Design the fixed foot of a six-axis welding robot, 400 a year. Origin: waist axis at the floor, x forward, z up, in mm.

- Floor: four M16 anchors at (±138, ±138) and two 12 mm pins at (-148, ±104).
- Waist reducer: its Ø150 fixed face rests at z = 42, with eight M10 threads and two 10 mm pins on Ø124. Its grease leaves through a 6 mm port in that face, at (0, 62).
- Cable sleeve: Ø48, up the axis. Its flange is bolted on from below with four M5 on Ø64.
- Turret: its disc, 328 mm across, turns above z = 168. Its drive hangs inside, to radius 144 above z = 70 and to radius 91 above z = 47. A striker sweeps radius 161 to 185 above z = 154.
- Stop pin: Ø30 at x = -177, replaceable. It bends 20 mm either way and puts 1,600 N m on its root at z = 100.
- Connector panel: 272 x 134, upright at the back, with M5 screws at y = ±43 and ±128, z = 17 and 135.
- Floor plate: 1.5 mm sheet that shuts the base from below, against a ledge at z = 5, with six M4 screws on Ø281 and two at (-220, ±41.5).
- Cables: two clips and an earth terminal, each on an M5 screw, inside the front wall of the cable box.

Waist torque peaks at 1,225 N m. Spatter falls on everything.

A drum, a cable box and a pin socket in one piece suit a sand casting. Grey iron is cheap, and weight does no harm in a part that never moves. It is painted.

The drum is 316 mm across with a 294 mm bore, which clears the turret's drive by 3 mm. A deck carries the reducer in a Ø150 recess. Eight M10 screws of class 12.9 hold it by friction: 8 x 38 kN x 0.15 x 62 mm = 2,800 N m, over twice the peak. Five ribs stiffen the deck from below. The sixth place, at the back, is left open for the cables.

Four milled feet carry the load, and the rest stands 3 mm off the floor. The box at the back ends at z = 146, 8 mm under the striker. A narrow neck joins it to the drum. Round the stop pin the neck is solid, with a socket 50 mm deep, and a well above it widens sideways so that the pin can bend.

The pin has to come out with the turret in place. As drawn, it can't. Its inner side, at radius 162, stands 2 mm under the edge of the turret's disc, and below a full disc it would rise only 20 mm of the 50 that free it from its socket. So the turret's designer is asked for a flat milled in the disc's edge, through its whole height, 160 mm from the waist axis and 30 degrees from the striker toward +y. Turned over the pin, the flat lets it out with 2 mm to spare. The pin is 116 mm long and leaves the neck at z = 146, so the turret also has to keep the space above the flat free up to z = 265.

The model, in build123d:

```python
"""Base."""

import functools
import math
from typing import NamedTuple
from build123d import *

STOCK = 2  # machining allowance on castings
DRAFT = 1.2
LEAD_IN = 0.5  # chamfer on turned edges and the mouths of seats
SLIP = 0.04  # a pilot is this much under its bore
PITCH = {3: 0.5, 4: 0.7, 5: 0.8, 6: 1, 8: 1.25, 10: 1.5, 12: 1.75}
CLEAR = {3: 3.4, 4: 4.5, 5: 5.5, 6: 6.6, 8: 9, 10: 11, 16: 18}
DRILL_POINT = 140
NOTCH = 6  # each axis but 5 is set to zero with a gauge key of this width, pushed from outside into a slot in the rim at either side of its joint
FACE_CORD = 1.5  # cord of an O-ring in a face; its V-groove is as deep as the cord is thick
UP = (Align.CENTER, Align.CENTER, Align.MIN)
HERE = Location()
WAYS = {"+X": (1, 0, 0), "-X": (-1, 0, 0), "+Y": (0, 1, 0), "-Y": (0, -1, 0), "+Z": (0, 0, 1), "-Z": (0, 0, -1)}


class Holes(NamedTuple):
    """Like holes in the face that looks toward way, at level. spots: the two other coordinates. kind: drill, tap, ream or flat (bottomed)."""
    way: str
    level: float
    spots: list
    d: float
    depth: float
    kind: str = "drill"
    sink: tuple = (0, 0)  # counterbore: diameter, depth
    fine: float = 0  # pitch of a fine thread
    frame: Location = HERE  # of a slanted face

    @property
    def pitch(self):
        return self.fine or PITCH[self.d]

    @property
    def core(self):
        return round(self.d - self.pitch + 0.01, 1)


class Seat(NamedTuple):
    """A round machined face or bore, cut from top down to floor. gap: the diameter that is already open in its floor."""
    way: str
    top: float
    floor: float
    d: float
    centre: tuple = (0, 0)
    gap: float = 0
    fit: bool = False  # a pilot or bearing seat, with a lead-in
    spigot: float = 0  # diameter of a pilot that stays standing in its middle
    lead: float = LEAD_IN


class Flat(NamedTuple):
    """A machined face inside an outline of (u, v, radius) corners, cut from top down to floor."""
    way: str
    top: float
    floor: float
    corners: list


class Channel(NamedTuple):
    """A milled arc round a centre, between two angles; its ends are round."""
    way: str
    top: float
    floor: float
    centre: tuple
    radius: float
    width: float
    angles: tuple


class Notch(NamedTuple):
    """A zero notch, which runs away from a centre between two radii; its ends are round."""
    way: str
    top: float
    floor: float
    centre: tuple
    angle: float
    radii: tuple


class Groove(NamedTuple):
    """A V-groove in a face, for an O-ring of this bore."""
    way: str
    level: float
    bore: float
    centre: tuple = (0, 0)


class Bevel(NamedTuple):
    """Breaks the outer lip of a channel; the point of the cutter runs tip deep."""
    channel: Channel
    size: float
    tip: float = 4

    @property
    def radius(self):
        return self.channel.radius + self.channel.width / 2 + self.size - self.tip


def point(way, level, spot=(0, 0)):
    u, v = spot
    return Vector({"X": (level, u, v), "Y": (u, level, v), "Z": (u, v, level)}[way[1]])


def facing(way, level, spot=(0, 0), turn=0):
    """The place whose z looks toward way."""
    return Location(Plane(point(way, level, spot), (0, 1, 0) if way[1] == "X" else (1, 0, 0), WAYS[way])) * Rot(0, 0, turn)


def across(axis, level):
    """The sketch plane square to an axis, with the two other coordinates as its own."""
    return {"X": Plane.YZ.offset(level), "Y": Plane.XZ.offset(-level), "Z": Plane.XY.offset(level)}[axis]


def polar(radius, angle, centre=(0, 0)):
    return centre[0] + radius * math.cos(math.radians(angle)), centre[1] + radius * math.sin(math.radians(angle))


def ring(pcd, count, start=0, centre=(0, 0)):
    return [polar(pcd / 2, start + k * 360 / count, centre) for k in range(count)]


def grid(us, vs):
    return [(u, v) for u in us for v in vs]


def oblong(u0, u1, v0, v1, r=0):
    return [(u0, v0, r), (u1, v0, r), (u1, v1, r), (u0, v1, r)]


def mirrored(half):
    """Corners below the u axis, from left to right, and their images above it."""
    return half + [(u, -v, r) for u, v, r in reversed(half) if v]


def circles(corners, grow=0.0):
    """The rounds of an anticlockwise outline of (u, v, radius) corners, grown all round, as (u, v, radius) centres; hollow ones have a negative radius."""
    out = []
    for before, (u, v, r), after in zip(corners[-1:] + corners, corners, corners[1:] + corners[:1]):
        a, b = Vector(u - before[0], v - before[1]).normalized(), Vector(after[0] - u, after[1] - v).normalized()
        r = math.copysign(r, a.cross(b).Z)
        r = r + grow if r * (r + grow) > 0 else 0
        inward = (r - grow) / (1 + a.dot(b))
        out.append((u - inward * (a.Y + b.Y), v + inward * (a.X + b.X), r))
    return out


def tangents(rounds):
    """For each round, where the outline meets it, its middle, and where the outline leaves it."""
    heads = [math.atan2(d - b, c - a) - math.asin((s - r) / math.hypot(c - a, d - b)) for (a, b, r), (c, d, s) in zip(rounds, rounds[1:] + rounds[:1])]
    out = []
    for (u, v, r), come, go in zip(rounds, heads[-1:] + heads, heads):
        sweep = (go - come) % math.tau if r > 0 else -((come - go) % math.tau)
        out.append([(u + r * math.sin(t), v - r * math.cos(t)) for t in (come, come + sweep / 2, come + sweep)])
    return out


def wrapped(rounds, grow=0.0):
    """The face inside lines drawn taut round the circles, grown all round."""
    rounds = [(u, v, r + grow) for u, v, r in rounds]
    arcs, edges = tangents(rounds), []
    for (start, middle, end), following, (_, _, r) in zip(arcs, arcs[1:] + arcs[:1], rounds):
        edges += [Edge.make_three_point_arc(start, middle, end)] if r else []
        edges += [Edge.make_line(end, following[0])] if math.dist(end, following[0]) > 1e-4 else []
    return Face(Wire(edges))


def outline(corners, grow=0.0):
    return wrapped(circles(corners, grow))


def arc_slot(centre, radius, width, angles):
    half, (first, last) = width / 2, angles
    inner, outer = ([polar(r, a, centre) for a in (first, (first + last) / 2, last)] for r in (radius - half, radius + half))
    tips = [polar(half, a + turn, polar(radius, a, centre)) for a, turn in ((first, -90), (last, 90))]
    return Face(Wire([Edge.make_three_point_arc(*three) for three in (outer, (outer[2], tips[1], inner[2]), inner[::-1], (inner[0], tips[0], outer[0]))]))


def slab(face, axis, start, end, taper=0, mode=Mode.ADD):
    """Extrudes a face of the two other coordinates along an axis."""
    return extrude(across(axis, start) * face, abs(end - start), point("+" + axis, math.copysign(1, end - start)), taper=taper, mode=mode)


def rod(axis, start, end, d, centre=(0, 0), mode=Mode.ADD):
    with Locations(facing("+" + axis, min(start, end), centre)):
        Cylinder(d / 2, abs(end - start), align=UP, mode=mode)


def edges_at(shape, axis, level):
    """The edges that lie in a plane square to an axis."""
    k = "XYZ".index(axis)
    return ShapeList(e for e in shape.edges() if all(abs(tuple(e @ t)[k] - level) < 1e-3 for t in (0, 0.3, 0.7, 1)))


def half_section(points):
    """The face of (radius, z) points, for revolving about z."""
    return Face(Wire.make_polygon([(r, 0, z) for r, z in points]))


def hole_section(h):
    """Threads are plain, at the major diameter; the tap drill runs on three pitches."""
    cone = 1 / math.tan(math.radians(DRILL_POINT / 2))
    r, (sink_d, sink_depth) = h.d / 2, h.sink
    mouth = [(0, 0.1), (sink_d / 2, 0.1), (sink_d / 2, -sink_depth), (r, -sink_depth)] if sink_d else [(0, 0.1), (r, 0.1)]
    if h.kind == "tap":
        core, end = h.core / 2, h.depth + 3 * h.pitch
        return half_section(mouth + [(r, -h.depth), (core, -h.depth), (core, -end), (0, -end - core * cone)])
    return half_section(mouth + [(r, -h.depth), (0, -h.depth - r * cone * (h.kind != "flat"))])


def machine(*features):
    """Cuts seats, flats, channels, bevels, grooves and holes from the part that is being built."""
    tools = []
    for f in features:
        if isinstance(f, Holes):
            hole = Solid.revolve(hole_section(f), 360, Axis.Z)
            tools += [hole.moved(f.frame * facing(f.way, f.level, spot)) for spot in f.spots]
        elif isinstance(f, Seat):
            r, depth = f.d / 2, abs(f.top - f.floor)
            mouth = [(r + f.lead, 0), (r, -f.lead)] if f.fit else [(r, 0)]
            section = half_section([(f.spigot / 2, 0), *mouth, (r, -depth), (f.spigot / 2, -depth)])
            tools.append(Solid.revolve(section, 360, Axis.Z).moved(facing(f.way, f.top, f.centre)))
        elif isinstance(f, Groove):
            r = (f.bore + FACE_CORD) / 2
            tools.append(Solid.revolve(half_section([(r - FACE_CORD, 0), (r + FACE_CORD, 0), (r, -FACE_CORD)]), 360, Axis.Z).moved(facing(f.way, f.level, f.centre)))
        elif isinstance(f, Bevel):
            c, down = f.channel, point(f.channel.way, -sum(WAYS[f.channel.way]))
            plane, section = across(c.way[1], c.top), [(f.radius - f.tip, 0), (f.radius + f.tip, 0), (f.radius, f.tip * down.dot(across(c.way[1], 0).z_dir))]
            tools.append(plane * Pos(*c.centre) * Rot(0, 0, c.angles[0]) * Solid.revolve(half_section(section), c.angles[1] - c.angles[0], Axis.Z))
            tools += [Solid.make_cone(f.tip - 0.02, 0, f.tip - 0.02, Plane(point(c.way, c.top, polar(f.radius, angle, c.centre)), z_dir=down)) for angle in c.angles]
        else:
            if isinstance(f, Channel):
                face = arc_slot(f.centre, f.radius, f.width, f.angles)
            elif isinstance(f, Notch):
                face = wrapped([(*polar(r, f.angle, f.centre), NOTCH / 2) for r in f.radii])
            else:
                face = outline(f.corners)
            tools.append(Solid.extrude(across(f.way[1], f.top) * face, point(f.way, f.floor - f.top)))
    add(tools, mode=Mode.SUBTRACT)


def plug_thread(way, level, spots, depth=10):
    return Holes(way, level, spots, 8, depth, "tap", fine=1)


def grease_port(way, level, spots, depth, d=4, thread=10):
    """M8 x 1 plugs, and the passages under them."""
    return plug_thread(way, level, spots, thread), Holes(way, level, spots, d, depth)


def dowel_holes(way, level, spots, d, length):
    """For half of each dowel's length."""
    return Holes(way, level, spots, d, length / 2 + 1, "ream")


class Turned(NamedTuple):
    """A round piece along z, from start. outside and inside: (diameter, z at which it ends); inside, 0 is solid."""
    start: float
    outside: list
    inside: list = []
    tapers: dict = {}  # corners (diameter, z) that a lip seal or a bore is pushed over: how long their taper is


class Cycloid(NamedTuple):
    """A two-stage cycloidal reducer with its main bearings and seal. The output face lies on z = 0, the body below."""
    name: str
    od: float
    flange: tuple  # its faces, below the output face
    body: float  # also the case's pilot
    length: float
    carrier: float
    bore: float
    spigot: float
    case_holes: Holes
    carrier_holes: Holes
    dowel: tuple  # diameter, length
    dowel_spots: list
    grams: tuple  # case, carrier, input


BOLT_GROUP_R, BOLT_GROUPS, BOLT_GROUP = 35, (0, 180), (-39, -13, 13, 39)  # the threads of reducer 3 lie in two groups, between its crankshafts
CYCLOIDS = {
    1: Cycloid("cycloidal reducer, hollow, size 50C, 32.54 to 1, 490 N m", 222, (-36, -58), 182, 68, 150, 49, 0,
               Holes("+Z", -36, ring(208, 8), CLEAR[8], 22), Holes("+Z", 0, ring(124, 8, 22.5), 10, 20, "tap"), (10, 20), ring(124, 2), (6200, 7200, 1200)),
    2: Cycloid("cycloidal reducer, size 42N, 121 to 1, 412 N m", 159, (-24, -44), 130, 60, 116, 35, 50,
               Holes("+Z", -24, ring(146, 16, 11.25), CLEAR[6], 20), Holes("+Z", 0, ring(80, 12, 15), 8, 16, "tap"), (8, 20), ring(96, 2), (2400, 3700, 220)),
    3: Cycloid("cycloidal reducer, size 25N, 121 to 1, 245 N m", 133, (-22, -42), 108, 58, 94, 31, 44,
               Holes("-Z", -42, ring(122, 12, 15), 6, 15, "tap"), Holes("+Z", 0, [polar(BOLT_GROUP_R, middle + angle) for middle in BOLT_GROUPS for angle in BOLT_GROUP], 8, 16, "tap"), (6, 20), ring(70, 2, 58), (1500, 2150, 150)),
}  # outer sizes of their class; the hole circles are assumed
CARRIER_PORT = Holes("+Z", 0, [(0, -62)], 6, CYCLOIDS[1].length)  # grease leaves reducer 1 through its carrier, the others through their bores
PLATE_HALF, PLATE_TOP, PLATE_ROUND = 161, 22, 2
FOOT_HALF, FOOT_GAP, FOOT_RISE = 164, 36, 3  # the feet's outer and inner edges; the rest stands clear of the floor
DRUM_D, DRUM_TOP, DRUM_BORE = 316, 166, 294
BOX_BACK, BOX_FRONT, BOX_HALF, BOX_TOP, NECK_HALF, BOX_WALL = -281, -220, 141, 146, 46, 9
BOX_WINDOW = oblong(-124, 124, 26, 126, 10)
UNDER_DECK_D, DECK_LOW, DECK_TOP, CARRIER_FACE = 270, 26, 39, 42
SLEEVE_D = 48
WAIST_STOP, STOP_SOCKET_TOP, STOP_PIN_D = (-177, 0), 100, 30
STOP_WELL = [(STOP_SOCKET_TOP, 16.5, 18), (BOX_TOP + 1, 18, 36.5)]  # height, half length, half width
STOP_PIN = Turned(50, [(STOP_PIN_D - SLIP, BOX_TOP + 2), (20, DRUM_TOP)])
STOP_BLOCK_BACK, STOP_BLOCK_LOW = WAIST_STOP[0] - 27, STOP_PIN.start - 9  # the block round the pin's socket
OUTLET_1_HEIGHT = 34
BASE_FLOOR = Flat("-Z", -STOCK, 0, oblong(-FOOT_HALF - 2, FOOT_HALF + 2, -FOOT_HALF - 2, FOOT_HALF + 2))
BASE_BACK = Flat("-X", BOX_BACK - 6, BOX_BACK, oblong(-BOX_HALF - 2, BOX_HALF + 2, -7, BOX_TOP + 2))
BASE_RIM = Seat("+Z", DRUM_TOP + STOCK, DRUM_TOP, DRUM_D + 4, gap=DRUM_BORE - 4)
DECK_BOSS = Seat("+Z", CARRIER_FACE + 3 + STOCK, CARRIER_FACE + 3, 172, gap=44)
CARRIER_SEAT = Seat("+Z", CARRIER_FACE + 3, CARRIER_FACE, CYCLOIDS[1].carrier, gap=44, fit=True)
DECK_UNDER = Seat("-Z", DECK_LOW - STOCK, DECK_LOW, 154, gap=44)
SLEEVE_SEAT = Seat("-Z", DECK_LOW, CARRIER_FACE + 1, SLEEVE_D, gap=SLEEVE_D, fit=True)
ANCHORS = Holes("+Z", PLATE_TOP, grid((-138, 138), (-138, 138)), CLEAR[16], PLATE_TOP + STOCK)  # M16 floor anchors
FLOOR_DOWELS = Holes("-Z", 0, [(-148, -104), (-148, 104)], 12, PLATE_TOP + 1, "ream")
CARRIER_BOLTS = Holes("-Z", DECK_LOW, CYCLOIDS[1].carrier_holes.spots, CLEAR[10], 22)
SLEEVE_THREADS = Holes("-Z", DECK_LOW, ring(64, 4, 45), 5, 10, "tap")
BASE_CLIPS = Holes("-X", BOX_FRONT - 17, [(-72, 60.5), (-54, 107)], 5, 9, "tap")  # reached through the panel's window
FLOOR_LEDGE = FOOT_RISE + STOCK
FLOOR_SEAT = Seat("-Z", 0, FLOOR_LEDGE, UNDER_DECK_D + 21, gap=UNDER_DECK_D - 4)
FLOOR_TONGUE = Flat("-Z", 0, FLOOR_LEDGE, oblong(BOX_FRONT - 30, -120, -47.5, 47.5, 10.5))
FLOOR_THREADS = Holes("-Z", FLOOR_LEDGE, ring(UNDER_DECK_D + 11, 6, 30) + grid([BOX_FRONT], (-41.5, 41.5)), 4, 9, "tap")
STOP_SOCKET = Seat("+Z", STOP_SOCKET_TOP, STOP_PIN.start, STOP_PIN_D, WAIST_STOP)
STOP_PIN_THREAD = Holes("+Y", NECK_HALF - 1, [(WAIST_STOP[0], 62)], 8, 35, "tap")
CARRIER_DOWELS = dowel_holes("+Z", CARRIER_FACE, CYCLOIDS[1].dowel_spots, *CYCLOIDS[1].dowel)
WAIST_DRAIN = Holes("+Z", CARRIER_FACE, [(x, -y) for x, y in CARRIER_PORT.spots], CARRIER_PORT.d, CARRIER_FACE - OUTLET_1_HEIGHT - 1)
WAIST_OUTLET = grease_port("+Y", DRUM_D / 2, [(0, OUTLET_1_HEIGHT)], DRUM_D / 2 - WAIST_DRAIN.spots[0][1] - 1, 7)
BASE_NOTCH = Notch("+Z", DRUM_TOP, DRUM_TOP - 4, (0, 0), 60, (153, 160))
BASE_EARTH = Holes("-X", BOX_FRONT - 22, [(96, 76)], 5, 9, "tap")
PANEL_THREADS = Holes("-X", BOX_BACK, grid((-128, -43, 43, 128), (17, 135)), 5, 11, "tap")


@functools.cache
def base_skin():
    lean = math.tan(math.radians(DRAFT))
    with BuildPart() as plate:
        slab(outline(mirrored([(BOX_FRONT - 20, 0.5 - BOX_HALF, 0), (-150, 0.5 - BOX_HALF, 0), (-150, -PLATE_HALF, 0), (PLATE_HALF, -PLATE_HALF, 10)])), "Z", FOOT_RISE, PLATE_TOP, DRAFT)
        fillet(edges_at(plate.part, "Z", PLATE_TOP), PLATE_ROUND)
    with BuildPart() as feet:
        for sx, sy in grid((-1, 1), (-1, 1)):
            foot = outline(oblong(*sorted((sx * FOOT_GAP, sx * FOOT_HALF)), *sorted((sy * FOOT_GAP, sy * FOOT_HALF)), 6))
            slab(foot, "Z", FOOT_RISE, PLATE_TOP, DRAFT)
            slab(foot, "Z", FOOT_RISE, -STOCK, DRAFT)
        fillet(edges_at(feet.part, "Z", PLATE_TOP), PLATE_ROUND)
    with BuildPart() as base:
        slab(outline(mirrored([(BOX_BACK - 20, -BOX_HALF, 10), (BOX_FRONT, -BOX_HALF, 10), (BOX_FRONT, -NECK_HALF, 5), (-152, -NECK_HALF, 12), (-136, -76, 10), (-110, -76, 10)])), "Z", FOOT_RISE, BOX_TOP, DRAFT)
        fillet(edges_at(base.part, "Z", BOX_TOP), 5)
        split(bisect_by=Plane((BOX_BACK - 5.5, 0, FOOT_RISE), z_dir=(1, 0, -lean)))
        revolve(half_section([(0, FOOT_RISE), (DRUM_D / 2 + 2, FOOT_RISE), (DRUM_D / 2 + 2, PLATE_TOP), (DRUM_D / 2 + 0.6, PLATE_TOP + 1.2), (DRUM_D / 2, PLATE_TOP + 3.5),
                              (DRUM_D / 2 - lean * (DRUM_TOP - PLATE_TOP), DRUM_TOP + STOCK), (0, DRUM_TOP + STOCK)]), Axis.Z)
        add([plate.part, feet.part])
        blend = [(BOX_FRONT - 4, 6 - BOX_HALF, 0), (BOX_FRONT + 3, 6 - BOX_HALF, 6), (BOX_FRONT + 3, -NECK_HALF - 3, 2), (-150, -NECK_HALF - 3, 0)]
        slab(outline(mirrored(blend)), "Z", PLATE_TOP - 0.5, PLATE_TOP + 3.5, 45)
        x = WAIST_STOP[0]
        loft([Pos(0, 0, z) * outline(oblong(x - a, x + a, -b, b, 12)) for z, a, b in STOP_WELL], mode=Mode.SUBTRACT)
    return base.part


@functools.cache
def base_room():
    """Above and below the deck, and in the neck and the box"""
    neck = NECK_HALF - BOX_WALL - 1
    with BuildPart() as under:
        rod("Z", -STOCK - 1, DECK_LOW, UNDER_DECK_D)
        for angle in (0, 60, 120, 240, 300):  # ribs
            slab(Rot(0, 0, angle) * outline(oblong(82, 150, -6, 6, 5)), "Z", 7, DECK_LOW, mode=Mode.SUBTRACT)
        rod("Z", DECK_LOW - STOCK, DECK_LOW, DECK_UNDER.d - 4, mode=Mode.SUBTRACT)
    with BuildPart() as room:
        rod("Z", DECK_TOP, DRUM_TOP + STOCK + 1, DRUM_BORE)
        fillet(edges_at(room.part, "Z", DECK_TOP), 6)
        rod("Z", DECK_TOP, DECK_BOSS.top, DECK_BOSS.d - 4, mode=Mode.SUBTRACT)
        rod("Z", 0, DECK_BOSS.top, SLEEVE_D - 2 * STOCK)
        slab(outline(oblong(-9, 9, DECK_BOSS.d / 2 - 6, DRUM_D / 2)), "Z", DECK_TOP, DECK_TOP + 5, mode=Mode.SUBTRACT)  # over the grease outlet
        add(under.part)
        slab(outline(oblong(BOX_FRONT - 20, -100, 0.5 - neck, neck - 0.5)), "Z", -STOCK - 1, DECK_LOW)  # cable channel
        slab(outline(oblong(BOX_FRONT - 20, -164, 14, BOX_TOP - BOX_WALL, 6)), "Y", -neck, neck)
        slab(outline(oblong(BOX_BACK + 17, BOX_FRONT - BOX_WALL - 1, FOOT_RISE + BOX_WALL, BOX_TOP - BOX_WALL, 6)), "Y", BOX_WALL + 2 - BOX_HALF, BOX_HALF - BOX_WALL - 2)
        slab(outline(BOX_WINDOW), "X", BOX_BACK - 8, BOX_BACK + 25)
        slab(outline(oblong(STOP_BLOCK_BACK, -DRUM_BORE / 2 - 4, STOP_BLOCK_LOW, BOX_TOP, 6)), "Y", -neck, neck, mode=Mode.SUBTRACT)  # round the stop pin
        rod("X", BASE_EARTH.level, BOX_FRONT, 16, BASE_EARTH.spots[0], mode=Mode.SUBTRACT)
        for y, z in BASE_CLIPS.spots:
            slab(outline(oblong(y - 8, y + 8, *sorted((z - math.copysign(8, 80 - z), z + math.copysign(20, 80 - z))), 7)), "X", BASE_CLIPS.level, BOX_FRONT, mode=Mode.SUBTRACT)
    return room.part


with BuildPart() as base:
    add(base_skin())
    add(base_room(), mode=Mode.SUBTRACT)
    machine(BASE_FLOOR, BASE_BACK, BASE_RIM, DECK_BOSS, CARRIER_SEAT, DECK_UNDER, SLEEVE_SEAT, FLOOR_SEAT, FLOOR_TONGUE)
    machine(ANCHORS, FLOOR_DOWELS, CARRIER_BOLTS, CARRIER_DOWELS, SLEEVE_THREADS, BASE_CLIPS, PANEL_THREADS, BASE_EARTH, FLOOR_THREADS)
    machine(STOP_SOCKET, STOP_PIN_THREAD, WAIST_DRAIN, *WAIST_OUTLET, BASE_NOTCH)

result = base.part
```
